This floor plate joins wheels below to legs above in a 70 kg indoor robot, 100 a year. In mm from its origin (x left, y back, all mirrored in x), it takes from above leg screws M6 at x 112/188, y −20/64, strut screws M6 at x 101/191, y 145, and strap screws M4 at x 11, y −60/144, for a battery that stands on it over x ±65, y −42 to 126; through it pass flush M6 for wheel lugs at x 217, y 88/150/190, caster M6 at x 30, y −206/−174, flush M5 at x 174, y −58/122, M5 from below at (60,−72) and (16,170), screwed-in M6 studs at (170,233.5), and 2.9 mm cover screws at (110,−205), (205,−165), (231,−20), (231,125), (132,247), (70,240) and (22,−218). Cables need 20 mm at (150,22) and 30 mm at (37,−66), wheel blocks rise at x 214–238, y 7–63, from rockers that hang on the lugs and whose wheels run at x 288, and the surrounding cover, which tucks in downward, is 482 × 492 mm inside at the plate's underside, centred on y 15.

Everything bolts to this plate, so it wants many accurate holes, threads of its own and stiffness. Laser-cut mild steel, 6 mm thick, gives all three. An M6 thread gets a full diameter of engagement, and countersinks for M6 fit in the thickness.

Half the robot's weight, 343 N, passes from a leg at x 150 through the wheel lug at x 217 to a wheel at x 288, and the lug hands the whole moment to the plate. If 100 mm of plate carries it, the stress is 343 × 138 / (100 × 6² / 6) = 79 MPa, a third of the yield of 235 MPa.

The outline is 476 × 486 mm, which leaves 3 mm to the cover all round at the underside, and a little more above. A notch in each side, open to the edge and 66 mm long, clears the wheel block by 5 mm at both ends. Four pairs of windows and one in the middle, 104 × 136 mm, take weight out between the load paths. Threads, countersinks and small holes are drilled afterwards in a jig, as the laser only cuts straight through.

The part in build123d (millimetres):

```python
"""Chassis plate."""

import functools
import math
from typing import NamedTuple
from build123d import *

AXLE_Y = 35
CHASSIS_Z, CHASSIS_T = 112, 6
LEG_X = 150
WALL = 3
PLATE = 10
LEFT = (1, 0, 0)
FRONT = (0, -1, 0)
DOWN = (0, 0, -1)
UP = (0, 0, 1)
HERE = Location()


def toward(at, way, across=None):
    """A place whose z axis points along way, and its x axis along across."""
    return Plane(at, x_dir=across, z_dir=way).location


def rod(d, z0, z1, spot=HERE):
    return Solid.make_cylinder(d / 2, z1 - z0, Plane.XY.offset(z0)).moved(spot)


def oblong(x0, x1, y0, y1, r):
    with BuildSketch() as flat:
        with Locations(((x0 + x1) / 2, (y0 + y1) / 2)):
            RectangleRounded(x1 - x0, y1 - y0, r)
    return flat.sketch.face()


def prism(face, z0, z1, spot=HERE):
    return Solid.extrude(face.moved(Pos(0, 0, z0)), (0, 0, z1 - z0)).moved(spot)


def profile(*corners):
    """Half a section of a round piece, on the XZ plane: corners (r, z) or (r, z, chamfer)."""
    points = []
    for before, c, after in zip(corners[-1:] + corners[:-1], corners, corners[1:] + corners[:1]):
        here = Vector(c[0], 0, c[1])
        points += [here + (Vector(n[0], 0, n[1]) - here).normalized() * c[2] for n in (before, after)] if len(c) > 2 else [here]
    return Face(Wire.make_polygon(points))


def turned(*corners, spot=HERE):
    return Solid.revolve(profile(*corners), 360, Axis.Z).moved(spot)


def cut(*tools):
    add(list(tools), mode=Mode.SUBTRACT, clean=False)


CAP = "ISO4762"
SUNK = "ISO10642"
BUTTON = "ISO7380"
TAPPING = "TAPPING"
THREAD_PITCH = {2: 0.4, 2.5: 0.45, 3: 0.5, 4: 0.7, 5: 0.8, 6: 1, 8: 1.25}
CLEARANCE = {2: 2.4, 2.2: 2.6, 2.5: 2.9, 2.9: 3.4, 3: 3.4, 4: 4.5, 5: 5.5, 6: 6.6, 8: 9}


class Fixing(NamedTuple):
    """Screws of one size. A seat lies on the face of the threaded piece, its z axis toward the head; grip is what the screw clamps."""

    kind: str
    d: float
    length: float
    grip: float
    seats: list

    def moved(self, spot):
        return self._replace(seats=[spot * seat for seat in self.seats])

    def seen_from(self, spot):
        return self.moved(spot.inverse())

    def some(self, first, count):
        return self._replace(seats=self.seats[first : first + count])


def fixing(kind, d, length, grip, way, points):
    return Fixing(kind, d, length, grip, [toward(p, way) for p in points])


def tapped(fix, through=0, spare=1.5):
    """Threads at their major diameter. A blind one is drilled three pitches deeper; a tapping screw gets its pilot hole."""
    if fix.kind == TAPPING:
        return [rod(round(0.8 * fix.d, 1), fix.grip - fix.length - spare, 0.1, seat) for seat in fix.seats]
    if through:
        return [rod(fix.d, -through, 0.1, seat) for seat in fix.seats]
    pitch, deep = THREAD_PITCH[fix.d], fix.grip - fix.length - spare
    core = (fix.d - pitch) / 2
    return [turned((0, 0.1), (fix.d / 2, 0.1), (fix.d / 2, deep), (core, deep), (core, deep - 3 * pitch), (0, deep - 3 * pitch - 0.6 * core), spot=seat) for seat in fix.seats]


def cleared(fix, sunk=0):
    """Clearance holes, countersunk for such heads, or counterbored sunk deep."""
    r, head = CLEARANCE[fix.d] / 2, 1.12 * fix.d if fix.kind == SUNK else math.ceil(1.9 * fix.d + 0.6) / 2
    top = [(r, fix.grip - head + r), (head, fix.grip), (0, fix.grip)] if fix.kind == SUNK else [(r, fix.grip), (head, fix.grip), (head, fix.grip + sunk), (0, fix.grip + sunk)] if sunk else [(r, fix.grip), (0, fix.grip)]
    return [turned((0, -0.1), (r, -0.1), *top, spot=seat) for seat in fix.seats]


CHASSIS_TOP = CHASSIS_Z + CHASSIS_T
DECK_W = 490
DECK_FRONT = -235
DECK_BACK = 265
DECK_R = 70
HUMP = (-76, 76, -122, 178, 24)
CASTER_Y = -190
REAR_CASTER = (170, 238)
ROCKER, ROCKER_Z, ROCKER_T, ROCKER_Y, ROCKER_SWING = (196, 238), 73, 15, 170, 3  # x0, x1; underside; thickness; pivot; degrees
ROCKER_X, ROCKER_TOP = sum(ROCKER) / 2, ROCKER_Z + ROCKER_T
BUFFER_D, BUFFER_H, BUFFER_STUD = 25, 20, (6, 12)
BUFFER_Y = ROCKER_Y + round((CHASSIS_Z - BUFFER_H - ROCKER_TOP) / math.tan(math.radians(ROCKER_SWING))) - BUFFER_D / 2
BUFFER_SPOTS = [Pos(s * REAR_CASTER[0], BUFFER_Y, CHASSIS_Z) for s in (-1, 1)]
DECK_SIDE_SCREW = (231, 125)  # it is reached through the rocker
BATTERY = (65, -42, 126, 140)
STRAP_T = 1.5
PILLARS = [(s * 174, y) for s in (-1, 1) for y in (-58, 122)]
STAY_X = 146
STAY_Y = 145
STAY_PLATE = 6
POST_Y = 22
FOOT_T = 12
ROCKER_FIX = fixing(SUNK, 6, 16, CHASSIS_T, UP, [(s * ROCKER_X, ROCKER_Y + y, CHASSIS_Z) for s in (-1, 1) for y in (-82, -20, 20)])
CASTER_FIX = fixing(CAP, 6, 12, CHASSIS_T, UP, [(x, CASTER_Y + y, CHASSIS_Z) for x in (-30, 30) for y in (-16, 16)])
PILLAR_TOP_FIX = fixing(SUNK, 5, 16, CHASSIS_T, UP, [(*p, CHASSIS_Z) for p in PILLARS])
STRAP_FIX = fixing(BUTTON, 4, 6, STRAP_T, UP, [(x, y, CHASSIS_TOP) for x in (-11, 11) for y in (BATTERY[1] - 18, BATTERY[2] + 18)])
HUMP_LUG_Y = HUMP[3] - WALL
HUMP_LUG_FIX = fixing(CAP, 5, 16, CHASSIS_T, DOWN, [(x, HUMP_LUG_Y - PLATE / 2, CHASSIS_TOP) for x in (-16, 16)])
DECK_FIX = fixing(TAPPING, 2.9, 16, CHASSIS_T, DOWN, [(s * x, y, CHASSIS_TOP) for s in (-1, 1) for x, y in ((110, -205), (205, -165), (231, -20), DECK_SIDE_SCREW, (132, 247), (70, 240))])
NOSE_FIX = fixing(TAPPING, 2.9, 16, CHASSIS_T, DOWN, [(x, -218, CHASSIS_TOP) for x in (-22, 22)])
FOOT_FIX = fixing(CAP, 6, 18, FOOT_T, UP, [(x, POST_Y + y, CHASSIS_TOP) for x in (-38, 38) for y in (-42, 42)])
STAY_FIX = fixing(CAP, 6, 12, STAY_PLATE, UP, [(s * STAY_X + x, STAY_Y, CHASSIS_TOP) for s in (-1, 1) for x in (-45, 45)])
GROMMET = (24, 30)  # inside, and its hole
CABLE_HOLES = [*[(s * LEG_X, POST_Y, 20) for s in (-1, 1)], *[(s * 37, -66, GROMMET[1]) for s in (-1, 1)]]
POWER_SPOT = toward((0, -78, 228), FRONT, LEFT)
BOARD_POST = 12
POWER_HOLES = [(x, y) for x in (-60, 60) for y in (-56, 56)]
BOARD_POST_FIX = fixing(CAP, 5, 16, CHASSIS_T, DOWN, [(x, POWER_SPOT.position.Y + BOARD_POST / 2, CHASSIS_TOP) for x, _ in POWER_HOLES[::2]])


@functools.cache
def make_chassis_plate():
    with BuildPart() as plate:
        extrude(deck_plan(7), CHASSIS_T)
        windows = ((56, 104, -196, -122), (116, 190, -192, -122), (84, 152, 192, 234), (10, 60, 192, 246), (ROCKER[0] + 14, 260, AXLE_Y - 33, AXLE_Y + 33))
        cut(*[prism(oblong(min(s * x0, s * x1), max(s * x0, s * x1), y0, y1, 6 if x1 > ROCKER[1] else 15), 0, CHASSIS_T) for s in (-1, 1) for x0, x1, y0, y1 in windows])  # the last is for the axle block
        cut(prism(oblong(-52, 52, -26, 110, 15), 0, CHASSIS_T))
        up = Pos(0, 0, CHASSIS_Z)
        feet = [FOOT_FIX.moved(Pos(s * LEG_X, 0)) for s in (-1, 1)]
        cut(*[hole for fix in (STRAP_FIX, STAY_FIX, *feet) for hole in tapped(fix.seen_from(up), CHASSIS_T)], *[rod(d, 0, CHASSIS_T, Pos(x, y)) for x, y, d in CABLE_HOLES])
        cut(*[rod(BUFFER_STUD[0], 0, CHASSIS_T, up.inverse() * spot) for spot in BUFFER_SPOTS])
        cut(*[hole for fix in (CASTER_FIX, ROCKER_FIX, PILLAR_TOP_FIX, BOARD_POST_FIX, HUMP_LUG_FIX, DECK_FIX, NOSE_FIX) for hole in cleared(fix.seen_from(up))])
    return plate.part


def deck_plan(inset):
    return oblong(inset - DECK_W / 2, DECK_W / 2 - inset, DECK_FRONT + inset, DECK_BACK - inset, DECK_R - inset)


result = make_chassis_plate()
```
